Where a servo motor's three phase leads enter its housing under the power connector, one seal must keep water out and, earlier, stop epoxy that is poured inside under vacuum. The housing's flat top has a window of 2.4 x 12.4 mm with round corners of 0.8 mm and sides closing in by 5°, through a wall 1.5 mm thick at its middle; the leads are 0.9 mm thick and pass at -1.6, 1.6 and 4.8 mm along the window from its centre. The connector clamps metal to metal on the housing and leaves a recess 0.75 mm deep and 11.2 x 15.6 mm, centred 3.15 mm to the left of the window when seen from above with the lead at 4.8 mm at the window's upper end, round a hollow of 8 x 12.4 mm. In the hollow the leads' crimp barrels, 1.2 mm thick, end 1 mm above the housing. It sees about 100 °C, and 50,000 are needed yearly.

Two leaks have to be closed: under the connector, and down through the window beside the leads. One nitrile moulding does both.

The plate is 10.8 x 15.2 mm and 1 mm thick, squeezed to 0.75 mm by the recess. It overlaps the connector's hollow by 1.4 mm all round, and the 0.2 mm left beside it on each side takes some of the displaced rubber.

Under the plate a plug fills the window. It is 0.2 mm larger each way and tapers by the window's own 5°, so it wedges tight once it is pushed home. The connector can't be left to do that: its rim covers only 0.35 mm of the window's 2.4 mm width, and the rest lies under the hollow, where only the barrels' ends touch the plate. So before the connector is lowered, the plug must be pushed in round the leads with a forked tool until the plate lies flat; friction then holds it on so slight a taper. The plug is 1.3 mm deep and so ends 0.2 mm short of the housing's bore at the middle.

Three holes of 0.9 mm close round the leads, which are threaded through before fitting. They have no squeeze of their own until the plug is pressed into the window, so the resin dam there is to be tested. The part is compression moulded in a shut mould.

CAD program (build123d, mm):

```python
"""Receptacle gasket. Its plug fills the frame's window and closes round each phase lead, so that it dams the resin.

The origin is the middle of the plate's underside, which lies on the housing; z points up, and the window's centre is at x = 3.15.
"""

from build123d import *

WINDOW_L = 2.4  # for the phase leads
WINDOW_W = 12.4
WINDOW_R = 0.8
WINDOW_DRAFT = 5
SHEET_T = 0.5
SHEETS = 74
STACK_L = SHEETS * SHEET_T
STACK_X = 16.3
STACK_END_X = STACK_X + STACK_L
STAR_BOARD_T = 1
STAR_BOARD_X = STACK_END_X + 4.5
LEAD_D = 0.9
LEAD_X = STAR_BOARD_X + STAR_BOARD_T + LEAD_D / 2  # and the middle of the frame's window
GASKET_T = 1
POWER_X = 53.7
POWER_PITCH = 3.2
POWER_ROOM_L = 8
POWER_ROOM_W = 12.4
POWER_ROOM_AT = 2.4
POWER_GASKET_WEB = 1.4
GROMMET_L, GROMMET_TIGHT = 1.3, 0.2  # the gasket's plug in the frame's window
STAND = (Align.CENTER, Align.CENTER, Align.MIN)
POWER_PINS = [POWER_PITCH * (1.5 - k) for k in range(4)]  # U, V, W, earth

window = LEAD_X - POWER_X - POWER_ROOM_AT
with BuildPart() as gasket:
    with BuildSketch():
        RectangleRounded(POWER_ROOM_L + 2 * POWER_GASKET_WEB, POWER_ROOM_W + 2 * POWER_GASKET_WEB, POWER_GASKET_WEB)
    extrude(amount=GASKET_T)
    with BuildSketch():
        with Locations((window, 0)):
            RectangleRounded(WINDOW_L + GROMMET_TIGHT, WINDOW_W + GROMMET_TIGHT, WINDOW_R)
    extrude(amount=-GROMMET_L, taper=WINDOW_DRAFT)
    with Locations(*[(window, y, -GROMMET_L) for y in POWER_PINS[:3]]):
        Cylinder(LEAD_D / 2, GROMMET_L + GASKET_T, align=STAND, mode=Mode.SUBTRACT)

result = gasket.part
```
